Design the swinging base of a small robot's arm, 3,000 a year, for indoor use. Origin: swing axis, on top of the horn that carries it; y rearward, z up.

The horn is 20 mm across, with four M2 threads at radius 7 and a central screw head 4 wide and 1.6 high. Two link pairs pivot at y −9, z 28.2 and 9.2 on 3 mm push rivets with legs for 3.3 holes. The links' inner faces lie at x 18.3 and −21.5.

The upper right link is instead carried and driven by a servo on the upper pivot's axis, inside the turret. Its long end points back and down at 45°. Its collar is 11.6 across and 4.5 high, with a 5.6 lobe 6.6 toward the long end; M2 screws sit 8.6 before and 19.2 behind the axis.

A sensor lead is tied down at (−7.3, 11). The arm puts up to 62 N mm on the horn. Stay within 30 mm of the swing axis.

The links need a cheek on each side and the horn a flat base, which makes a U. It is laser-cut and folded from 1.5 mm aluminium 5052-H32 and painted white. The cheeks are 40.5 mm high and only 35 mm apart outside, so the second bend needs a gooseneck punch.

That width leaves 0.8 mm to the left links and 4 mm to the right ones. The servo's collar passes through the right cheek and stands 3 mm out of it, still clear of the driven link. Its keyhole has 0.4 mm of play on the diameter, and the servo's screws hold it to the same cheek.

Four 2.2 mm holes take the horn's screws. At 62 N mm across 14 mm they feel about 4.4 N. A 5 mm centre hole clears the horn's own screw head. Two slots hold the cable tie. The cheeks are 36 mm long at the base and narrow toward rounded tops, and the left one has two spare 4 mm holes.

CAD program (build123d, mm):

```python
"""Turret."""

import math
from build123d import *

T = 1.5
BEND_R = 1.5
BEND = BEND_R + T  # outer radius
M2_CLEAR = 2.2
PIVOT_HOLE = 3.3
TIE_SPAN, TIE_SLOT = 4.4, (2, 3.5)  # a tie draws the sonar's lead down on the web between two slots
SERVO_L = 22.8
SERVO_W = 12.2
SERVO_PITCH = 27.8
SERVO_MID = SERVO_W / 2 - SERVO_L / 2
SERVO_HOLES = (SERVO_MID + SERVO_PITCH / 2, SERVO_MID - SERVO_PITCH / 2)
COLLAR_D = 11.6
LOBE_D = 5.6
LOBE_X = -6.6
ROUND_HORN_R = 7
TURRET_W, TURRET_L, TURRET_H, TURRET_FRONT = 35, 36, 40.5, -21
TURRET_TOP_L, TURRET_HEEL = 27, 5
PIVOT_Y, PIVOT_Z, PIVOT_PITCH = -9, 28.2, 19  # the upper pivot; the lower lies under it
CHEEK_HOLE_Y, CHEEK_HOLE_Z = 1.3, (11.4, 27.4)
DRIVER_HOLE = 5
SERVO_TILT = 45
KEYHOLE_PLAY = 0.4
TURRET_TIE = (-7.3, 11)
HEAD_HOLE = 4


def outline(corners):
    """A polygon of (x, y) or (x, y, radius) corners."""
    points = [c[:2] for c in corners]
    turn = sum(a[0] * b[1] - b[0] * a[1] for a, b in zip(points, points[1:] + points[:1]))
    with BuildSketch() as shape:
        Polygon(*(points if turn > 0 else points[::-1]), align=None)
        for x, y, *radius in corners:
            if radius:
                fillet(shape.vertices().sort_by_distance((x, y, 0))[0], radius[0])
    return shape.sketch


def channel(width, height):
    """Section of a folded U whose back lies on y = 0; a negative height hangs its legs down."""
    w, t = width / 2, math.copysign(T, height)
    return outline([(w, 0, BEND), (w, height), (w - T, height), (w - T, t, BEND_R), (T - w, t, BEND_R), (T - w, height), (-w, height), (-w, 0, BEND)])


def tie_slots():
    """For a cable tie round a lead that runs along y."""
    with BuildSketch() as slots:
        with GridLocations(TIE_SPAN + TIE_SLOT[0], 0, 2, 1):
            RectangleRounded(*TIE_SLOT, 0.4)
    return slots.sketch


rear = TURRET_FRONT + TURRET_L
with BuildPart() as turret:
    with BuildSketch(Plane.XZ):
        add(channel(TURRET_W, TURRET_H + 1))
    extrude(amount=TURRET_L, both=True)
    with BuildSketch(Plane.YZ):
        add(outline([(TURRET_FRONT, -1), (rear, -1), (rear, TURRET_HEEL, 10), (TURRET_FRONT + TURRET_TOP_L, TURRET_H, 15), (TURRET_FRONT, TURRET_H, 7)]))
    extrude(amount=TURRET_W, both=True, mode=Mode.INTERSECT)
    # base: holes for the round horn and a cable tie
    with BuildSketch():
        Circle(DRIVER_HOLE / 2)
        with PolarLocations(ROUND_HORN_R, 4):
            Circle(M2_CLEAR / 2)
        with Locations(TURRET_TIE):
            add(tie_slots())
    extrude(amount=T, mode=Mode.SUBTRACT)
    # left cheek
    with BuildSketch(Plane.YZ.offset(TURRET_W / 2)):
        with Locations((PIVOT_Y, PIVOT_Z), (PIVOT_Y, PIVOT_Z - PIVOT_PITCH)):
            Circle(PIVOT_HOLE / 2)
        with Locations(*[(CHEEK_HOLE_Y, z) for z in CHEEK_HOLE_Z]):
            Circle(HEAD_HOLE / 2)
    extrude(amount=-T, mode=Mode.SUBTRACT)
    # right cheek: keyhole for the lift servo's collar
    with BuildSketch(Plane.YZ.offset(-TURRET_W / 2)):
        with Locations((PIVOT_Y, PIVOT_Z - PIVOT_PITCH)):
            Circle(PIVOT_HOLE / 2)
        with Locations(Location((PIVOT_Y, PIVOT_Z), 180 - SERVO_TILT)):
            Circle((COLLAR_D + KEYHOLE_PLAY) / 2)
            with Locations((LOBE_X, 0)):
                Circle((LOBE_D + KEYHOLE_PLAY) / 2)
            with Locations(*[(x, 0) for x in SERVO_HOLES]):
                Circle(M2_CLEAR / 2)
    extrude(amount=T, mode=Mode.SUBTRACT)

result = turret.part
```
